This piece closes the back of a 570 g toy robot, houses its battery and gives a child something to lift it by. Positions are (sideways from the midplane, height above the floor), plus being to the right seen from behind; depths count from the torso's flat back face.

- Torso: 2.6 mm holes in 4.2 mm recesses, 1.3 deep, at (±25, 247.5) and (±14.5, 209). Screws of 2.3 mm come from inside and stand 5.1 mm out of the face. The cell's lead goes in by a 10 mm window at (13.6, 248.5), the socket's by a hole behind it, 3.6 wide and 4.8 high. Two of the torso's own screws go in from behind at (±30, 258), in 5.4 mm wells that must stay open to the driver.
- Cell: 32 wide, 20 high, 7 deep, centred at (0, 231). A 1.5 mm foam pad between cell and torso is to be squeezed to 1.0.
- Micro-USB socket at (24.6, 221.5): carrier 3 × 8, 9.6 deep; upright shell 7.5 × 2.6, ending at 11.8.
- Lifting load: 30 N with a jerk.
- The cell can't be reached from outside.
- Room: ±36 sideways, heights 198 to 262, depth 33.
- 100,000 a year.

The cover is a moulded ABS shell with 1.6 mm walls that opens straight off its rim. At the tall step of its face and in the sunk panel the wall is only about 1.0 mm. Its sides lean 9°, so it releases easily.

All four screws come from the torso's side, so the cover has only blind bosses and nothing to undo from outside. A 4 mm spigot round each pilot drops into the torso's recess and takes the sideways load off the screw.

The grip is a hollow tab, 46 × 7 mm, that stands about 18 mm out of the pack. With side walls of 1.8 mm its section modulus is about 340 mm³, so 30 N at the tip gives 30 × 18/340 = 1.6 MPa. Two of the screws sit near its root.

One long rib and two cross ribs form the cell's cradle, with 0.4 mm of room all round. They end 8 mm from the torso face: 7 for the cell and 1 for the squeezed pad. A block with a stepped pocket holds the socket's carrier, and its shell looks out through a 7.7 × 2.8 mm opening. Solid from the carrier to the flank, the block would be up to 5 mm thick against walls of 1.6, and would leave a sink mark in view. So it ends 1.2 mm beside the carrier, and a gap open to the rim, about 10 mm deep and up to 2.7 mm wide there, parts it from the flank's 1.6 mm wall. Only at its lower corner does the block run into the flank; the plastic is still about 2.5 mm thick there, and a faint mark can remain.

The model, in FreeCAD:

```python
"""Back cover.

X (u) runs sideways from the midplane, to the right seen from behind; Y (v) is the height above the floor; Z (h) is the depth, out from the torso's back face.
"""

import math
import FreeCAD as App
import Part
from FreeCAD import Vector

WALL = 1.6
CORNER_R = WALL / 2
PIN_DRAFT = 0.7
PLAY = 0.2  # on the width and height of the opening for the socket's shell
PILOT_D = 1.8
BOSS_D = 4.8
SPIGOT_D, SPIGOT_H = 4.0, 1.2  # each screw boss locates in a recess of the torso
BACK_PACK = [(5.7, 208), (10.2, 200.6), (19.6, 200.6), (31.4, 222), (33.5, 250.5), (25.5, 253.5), (23.5, 259)]
PACK_STEPS = [(201, 7.5), (216, 10.5), (216.6, 11.6), (229.5, 12), (230.3, 14.6), (244, 14), (259, 10)]  # (v, h) of its ribs
HANDLE = (52, 7, 254.6, 29.5)  # width plus 6, thickness, v, h
USB = (24.6, 221.5)
PACK_PANEL = [(0, 215.4), (19.6, 215.4), (19.6, 211), (16.4, 205), (13, 205), (8.4, 212), (0, 212)]
USB_STEP = [(21, 217.4), (25.6, 217.4), (22.6, 212), (21, 212)]
PACK_SCREWS = [(25, 247.5), (-25, 247.5), (14.5, 209), (-14.5, 209)]  # from inside the torso, two of them at the handle's root: the cell is built in
CELL, CELL_AT, CELL_ROOM = (32, 20, 7), (0, 231), 0.4  # 702030 pouch cell
PAD_GAP = 1.0
USB_SIZE, USB_SHELL = (3, 8, 9.6), (7.5, 2.6, 11.8)  # micro-USB B receptacle on its carrier
CRADLE_V = 233.5  # the long rib of the cell's cradle stands clear of the step in the pack's face


def tan(angle):
    return math.tan(math.radians(angle))


def both(points):
    """A symmetric outline from its half at +u."""
    return [*points, *((-u, v) for u, v in reversed(points) if u)]


def inset(points, by):
    """The polygon with all its sides moved in."""
    pairs = list(zip(points, [*points[1:], points[0]]))
    way = math.copysign(1, sum(a[0] * b[1] - a[1] * b[0] for a, b in pairs))
    normals = [Vector(a[1] - b[1], b[0] - a[0], 0) for a, b in pairs]
    normals = [n * (way / n.Length) for n in normals]
    moved = [Vector(p[0], p[1], 0) + (m + n) * (by / (1 + m.dot(n))) for p, m, n in zip(points, [normals[-1], *normals], normals)]
    return [(p.x, p.y) for p in moved]


def polygon(points):
    """The closed wire through these points."""
    return Part.Wire([Part.makeLine(a, b) for a, b in zip(points, [*points[1:], points[0]])])


def prism(points, h0, h1, draft=1.0, at=None):
    """A drafted prism with this outline at height `at`; a positive draft narrows it upward."""
    at = h0 if at is None else at
    return Part.makeLoft([polygon([Vector(u, v, h) for u, v in inset(points, (h - at) * tan(draft))]) for h in (h0, h1)], True, True)


def slab(u0, u1, v0, v1, h0, h1, draft=0.0, at=None):
    return prism([(u0, v0), (u1, v0), (u1, v1), (u0, v1)], h0, h1, draft, at)


def rib(u0, u1, v0, v1, h0=-2, h1=50):
    """A rib that hangs from the wall, with this size at the parting."""
    return slab(u0, u1, v0, v1, h0, h1, -0.6, 0)


def post(place, d, h0, h1, draft, at):
    """A round post, d across at height `at`; a positive draft narrows it upward."""
    r0, r1 = (d / 2 - (h - at) * tan(draft) for h in (h0, h1))
    return Part.makeCone(r0, r1, h1 - h0, Vector(*place, h0))


def oval(place, length, width, h0, h1, draft=0.0, angle=0, at=None):
    """A post with round ends, its length along u unless turned."""
    def outline(h):
        r, c = width / 2 - (h - (h0 if at is None else at)) * tan(draft), (length - width) / 2
        return Part.Wire([
            Part.makeLine(Vector(-c, -r, h), Vector(c, -r, h)),
            Part.Arc(Vector(c, -r, h), Vector(c + r, 0, h), Vector(c, r, h)).toShape(),
            Part.makeLine(Vector(c, r, h), Vector(-c, r, h)),
            Part.Arc(Vector(-c, r, h), Vector(-c - r, 0, h), Vector(-c, -r, h)).toShape(),
        ])
    body = Part.makeLoft([outline(h0), outline(h1)], True, True)
    return body.rotated(Vector(0, 0, 0), Vector(0, 0, 1), angle).translated(Vector(*place, 0))


def turned(profile):
    """The (r, z) profile revolved about Z."""
    return Part.Face(polygon([Vector(r, 0, z) for r, z in profile])).revolve(Vector(0, 0, 0), Vector(0, 0, 1), 360)


def across(points, u0, u1):
    """The (v, h) outline drawn along u."""
    return Part.Face(polygon([Vector(u0, v, h) for v, h in points])).extrude(Vector(u1 - u0, 0, 0))


def middle(edge):
    return edge.valueAt((edge.FirstParameter + edge.LastParameter) / 2)


def stands_out(edge, room):
    """Whether this edge of a room is an inside corner of the shell."""
    spot = middle(edge)
    faces = [face for face in room.Faces if any(edge.isSame(e) for e in face.Edges)]
    normals = [face.normalAt(*face.Surface.parameter(spot)) for face in faces]
    if len(normals) != 2 or math.degrees(normals[0].getAngle(normals[1])) <= 25:
        return False
    aside = normals[0] - normals[1]
    return not room.isInside(spot + aside * (0.05 / aside.Length), 1e-6, True)


def rounded(room, r=CORNER_R):
    """A room with its corners rounded, so that the walls and webs round it meet in a radius."""
    solid = room.Solids[0]
    return solid.makeFillet(r, [edge for edge in solid.Edges if middle(edge).z > 0 and stands_out(edge, solid)])


def top_of(body, place):
    """The height of the body's surface over a place."""
    line = Part.makeLine(Vector(*place, 0), Vector(*place, 50))
    return max(p.Z for p in body.common(line).Vertexes)


def boss(place, h0=-2, d=BOSS_D):
    return post(place, d, h0, 50, -PIN_DRAFT, max(h0, 0))


def pilot(place, h1, h0=-3):
    """The hole in which a screw forms its thread."""
    return post(place, PILOT_D, h0, h1, PIN_DRAFT, max(h0, -1) + 4)


def spigot(place):
    profile = [(0, -SPIGOT_H), (SPIGOT_D / 2 - 0.3, -SPIGOT_H), (SPIGOT_D / 2, 0.3 - SPIGOT_H), (SPIGOT_D / 2, 0.5), (0, 0.5)]
    return turned(profile).translated(Vector(*place, 0))


def pack(wall=0.0):
    """The back pack, whose face steps down in ribs."""
    steps = [(v + wall / 3, h - wall) for v, h in PACK_STEPS]
    body = prism(inset(both(BACK_PACK), wall), -1 if wall else 0, 16, 9, 0)
    return body.common(across([(190, -2), (190, steps[0][1]), *steps, (270, steps[-1][1]), (270, -2)], -40, 40))


def pocket(place, size, room, deeper):
    """What a cradle's ribs give up for a bought part."""
    (u, v), top = (side / 2 + room for side in size[:2]), size[2] + deeper
    return slab(-u, u, -v, v, -1.5, top, 0.6, top).translated(Vector(*place, 0))


def back_cover_outside():
    width, thick, v, h = HANDLE
    chevron = [(0, 247.6), (11, 247.6), (22, 242), (19, 238), (15, 242.6), (0, 242.6)]
    body = pack()
    body = body.fuse(oval((0, v), width - 6, thick, 3, h - 1.2, 1, at=h - 8))
    body = body.fuse(oval((0, v), width - 6.4, thick - 0.4, h - 1.2, h, 40))
    body = body.fuse([prism(both(chevron), 12.6, 15.2, 8), prism(USB_STEP, 9, 11.5, 5, 11)])
    panel = prism(both(PACK_PANEL), 6, 13, -8, 9).cut(pack().translated(Vector(0, 0, -0.6)))
    body = body.cut(panel.Solids)
    return body.fuse([spigot(p) for p in PACK_SCREWS])


def back_cover_inside():
    width, thick, v, h = HANDLE
    (long, wide, _), (u0, v0) = CELL, CELL_AT
    room = pack(WALL)
    body = rounded(room.cut(rib(u0 - long / 2 - 3, u0 + long / 2 + 3, CRADLE_V - 0.6, CRADLE_V + 0.6)))  # the cradle's long rib
    body = body.fuse(rounded(oval((0, v), width - 6 - 2 * WALL, thick - 2 * WALL - 0.4, -1, h - WALL, 1, at=h - 8)))
    body = body.cut([rib(u0 + u - 0.6, u0 + u + 0.6, v0 - wide / 2 - 3, v0 + wide / 2 + 3) for u in (-6.5, 6.5)])  # its cross ribs
    body = body.cut([*(boss(p) for p in PACK_SCREWS), rib(USB[0] - 2.8, USB[0] + 2.8, USB[1] - 5.3, USB[1] + 5.3)])  # the socket's block ends short of the flank, which would sink
    body = body.fuse([pocket(CELL_AT, CELL, CELL_ROOM, PAD_GAP), *(pilot(p, top_of(room, p) - 0.6) for p in PACK_SCREWS)])
    socket = slab(-USB_SIZE[0] / 2, USB_SIZE[0] / 2, -USB_SIZE[1] / 2, USB_SIZE[1] / 2, -1.5, USB_SIZE[2] + 0.1, 0.6, USB_SIZE[2] + 3)
    return body.fuse([socket.translated(Vector(*USB, 0)), oval(USB, USB_SHELL[0] + PLAY, USB_SHELL[1] + PLAY, 5, 16, angle=90)])


outside = back_cover_outside()
inside = back_cover_inside()

result = outside.cut(inside.Solids)
Part.show(result)
```
